Each front jack leg of a drilling carrier swings on an upright pin and is locked by a drop pin. Design the plate that carries the pin's lower end and the lock holes; 24 a year.

Datum is the pivot, x forward, y outboard. The frame post is a 40 mm square tube from x -70 to -30 and y -65 to -25. The swing pin's M16 end passes through the plate and is drawn against it by a nut. The 12 mm lock pin moves on a radius of 32.5 mm, at 140° for work, 107.5° half way and 75° folded. Two 16 mm stop pegs are welded on top at (-35.6, 5.1) and (19.8, -30.1). The front tyre's inner side runs at y 51. The engine hood is drawn off forward, and its frame then passes the plate at y -42.

With 3.9 kN on its foot, the leg pulls the swing pin outward with 6.7 kN at the plate. A side force of 1.2 kN at the foot, 245 mm out, loads the lock. Mud and rain are normal. One plate should serve left and right.

The lock pin sees 1.2 kN x 245 / 32.5 = 9 kN. In 12 mm plate that is 63 MPa of bearing pressure, which S355 takes with ease. The swing pin has to hold against the same 9 kN, so with the outward pull its hole sees the most: 9 + 6.7 = 15.7 kN. Only 6 mm of its 16 mm shank are plain within the plate, which makes 164 MPa; S355 takes that too.

A disc of 45 mm radius holds everything. It leaves 6 mm outside the 13 mm lock holes and just covers the pegs. Between neighbouring lock holes 5 mm remain. The centre hole is 16.5 mm for the M16 end. Outboard, 6 mm remain to the tyre. Inboard, the disc is cut flat at y -41, which lets the hood's frame pass with 1 mm to spare.

The pivot lies off the post's corner, so the 6.7 kN pull also tries to turn the plate on its weld. A 16 x 34 mm heel therefore reaches round the corner, and the plate is welded to two faces at right angles.

The outline is laser-cut. The holes are drilled after welding, guided from the reamed knuckle above, so that welding distortion can't put them out of line. Being flat, the plate is turned over for the other side.

The part in FreeCAD (millimetres):

```python
"""Front index plate."""

import math
import FreeCAD as App
import Part
from FreeCAD import Vector

FRONT = 1
REAR = -1


def sin(degrees):
    return math.sin(math.radians(degrees))


def cos(degrees):
    return math.cos(math.radians(degrees))


def slope(rise, run):
    return math.degrees(math.atan2(rise, run))


def polar(radius, degrees):
    return radius * cos(degrees), radius * sin(degrees)


def down(points, d, thickness):
    """Holes straight through a plate that lies on z = 0."""
    return [Part.makeCylinder(d / 2, thickness, Vector(x, y, 0)) for x, y in points]


THICK = 12
SIDE_Y, RAIL, POST = 250, 40, 60
TOWER_X = -600
HOOP_X = 615
RAIL_START, RAIL_END = TOWER_X + POST / 2, HOOP_X - RAIL / 2
PIVOT_X, PIVOT_Y = {FRONT: 665, REAR: -682}, 275
SWUNG = 50  # degrees out from the machine's length, where the legs work
STOWED = {FRONT: -15, REAR: -40}
OVERTRAVEL = 2  # past the first and last lock hole to the pegs
KNUCKLE = 45
INDEX_RADIUS = 45
ARM_WIDTH = 30
LOCK_BOSS = 20
LOCK_RADIUS = (KNUCKLE + LOCK_BOSS) / 2
PEG = 16
PEG_RADIUS = 36


def plate(outline, thickness, holes):
    return Part.Face(outline).extrude(Vector(0, 0, thickness)).cut(holes)


def tangent(point, radius, turn):
    """Where a line from the point touches a circle about the origin; turn = 1 lies anticlockwise of the point."""
    return polar(radius, slope(point[1], point[0]) + turn * math.degrees(math.acos(radius / math.hypot(*point))))


POST_FACE = SIDE_Y - PIVOT_Y
POST_END = {FRONT: RAIL_END + 4 - PIVOT_X[FRONT], REAR: PIVOT_X[REAR] - RAIL_START + 6}
LOCK_ANGLE = SWUNG + 90
INDEX_PIN_HOLE, INDEX_HOLE = 16.5, 13
HEEL = (16, 34)  # an index plate reaches round a corner of its post and is welded to both faces
HEEL_X = {FRONT: RAIL_END - HEEL[0] - PIVOT_X[FRONT], REAR: PIVOT_X[REAR] - TOWER_X + POST / 2}


def peg_spots(end):
    """The lock boss meets the first peg when the leg is out, the lower arm the second when it is stowed."""
    boss = math.degrees(math.acos((LOCK_RADIUS**2 + PEG_RADIUS**2 - ((LOCK_BOSS + PEG) / 2) ** 2) / (2 * LOCK_RADIUS * PEG_RADIUS)))
    arm = math.degrees(math.asin((ARM_WIDTH + PEG) / 2 / PEG_RADIUS))
    return polar(PEG_RADIUS, LOCK_ANGLE + boss + OVERTRAVEL), polar(PEG_RADIUS, STOWED[end] - arm - OVERTRAVEL)


def index_holes(end):
    """The swing pin's hole, in line with the knuckle, and from it the lock pin's: working, half way and stowed."""
    locks = [polar(LOCK_RADIUS, a + 90) for a in (SWUNG, (SWUNG + STOWED[end]) / 2, STOWED[end])]
    return down([(0, 0)], INDEX_PIN_HOLE, THICK) + down(locks, INDEX_HOLE, THICK)


end = FRONT

corner = (min(POST_END[end], HEEL_X[end]), 0)
bottom = math.floor(peg_spots(end)[1][1]) - PEG / 2 - 2
points = [
    Vector(x, y, 0)
    for x, y in (
        tangent(corner, INDEX_RADIUS, -1),
        corner,
        (HEEL_X[end], POST_FACE - HEEL[1]),
        (HEEL_X[end] + HEEL[0], POST_FACE - HEEL[1]),
        (HEEL_X[end] + HEEL[0], POST_FACE),
        (-PEG / 2, POST_FACE),
        (-PEG / 2, bottom),
        (math.sqrt(INDEX_RADIUS**2 - bottom**2), bottom),
    )
]
rim = Part.Arc(points[-1], Vector(INDEX_RADIUS, 0, 0), points[0]).toShape()
outline = Part.Wire(Part.makePolygon(points).Edges + [rim])

result = plate(outline, THICK, index_holes(end))
Part.show(result)
```
